The innermost spring of a robot's balancer is slender and would bow sideways as it is squeezed. It needs a guide that travels on the piston. Only the spring's sideways push loads it, in a greased, closed drum.

Measure from the shoulder on the piston where the guide stands. Above that shoulder the piston has a spigot, 100.1 mm in diameter and 19 high. The spring's inside diameter is 112. It stands 1 mm below the shoulder and is 444 long with the robot's arm upright, 247 at full pull.

At the end of the stroke the drum's cap comes down to 234 mm above the shoulder. A fixed tube 62 mm thick then reaches down the middle, round the rod. Yearly need: 400.

A tube inside the coils is the simplest guide, and steel tube in S355 needs little turning. At 109 outside it leaves the spring 1.5 mm all round: free to slide, but not to bow.

It should be as long as the stroke allows. At 225 it stays 9 mm off the cap at the end of the stroke. Its full diameter then holds over four fifths of the spring at full pull, where the force is greatest, and nearly half of it with the arm upright.

The foot is bored to 100, which gives 0.1 of press on the spigot, so no screw can come loose in the closed drum. That bore is 21 deep, 2 more than the spigot, so the foot seats on the shoulder. Above it the bore is 98, well clear of the fixed tube, with a 5.5 wall. The last 20 mm taper to 102 outside, so that the coils don't catch on the rim.

The part in build123d (millimetres):

```python
"""Spring guide."""

import math
from build123d import *

HERE = Location()
STOCK = 3
LEAD_IN = 0.8
RELIEF = 1
SPRING_GUIDE = (98, 100, 109, 225, 20)  # a tube on the piston that keeps the slender inner spring straight: bore, seat, outside, length, taper
SPRING_STEPS = [(184, 10), (144, 18), (SPRING_GUIDE[1] + 2 * STOCK, 38)]
SPRING_RISES = [0] + [z for _, z in SPRING_STEPS[:-1]]
GUIDE_SHOULDER = SPRING_RISES[-1] + RELIEF


def outline(corners):
    """A face through corners (x, y) or (x, y, radius)."""
    points = [Vector(*c[:2]) for c in corners]
    if sum(a.cross(b).Z for a, b in zip(points, points[1:] + points[:1])) < 0:
        return outline(corners[::-1])
    bends = []
    for k, (p, c) in enumerate(zip(points, corners)):
        a, b = (points[k - 1] - p).normalized(), (points[(k + 1) % len(points)] - p).normalized()
        r, half = c[2] if len(c) > 2 else 0, math.radians(a.get_angle(b)) / 2
        bends.append((p + a * r / math.tan(half), p + (a + b).normalized() * (r / math.sin(half) - r), p + b * r / math.tan(half)) if r else (p,))
    return joined(bends)


def joined(bends):
    """A face from corners and three-point arcs, with straight lines between them."""
    edges = []
    for bend, following in zip(bends, bends[1:] + bends[:1]):
        if len(bend) == 3:
            edges.append(Edge.make_three_point_arc(*bend))
        if (following[0] - bend[-1]).length > 1e-6:
            edges.append(Edge.make_line(bend[-1], following[0]))
    return Face(Wire(edges))


def spun(profile, at=HERE, mode=Mode.ADD):
    """A revolve of corners (radius, z) about the frame's z."""
    revolve(at * Plane.XZ.location * outline(profile), Axis.Z.located(at), mode=mode)


(bore, seat, r), (length, taper) = (d / 2 for d in SPRING_GUIDE[:3]), SPRING_GUIDE[3:]
depth = SPRING_STEPS[-1][1] - GUIDE_SHOULDER + 2
with BuildPart() as part:
    spun([(seat + LEAD_IN, 0), (r, 0), (r, length - taper), (bore + 2, length), (bore, length), (bore, depth), (seat, depth), (seat, LEAD_IN)])

result = part.part
```
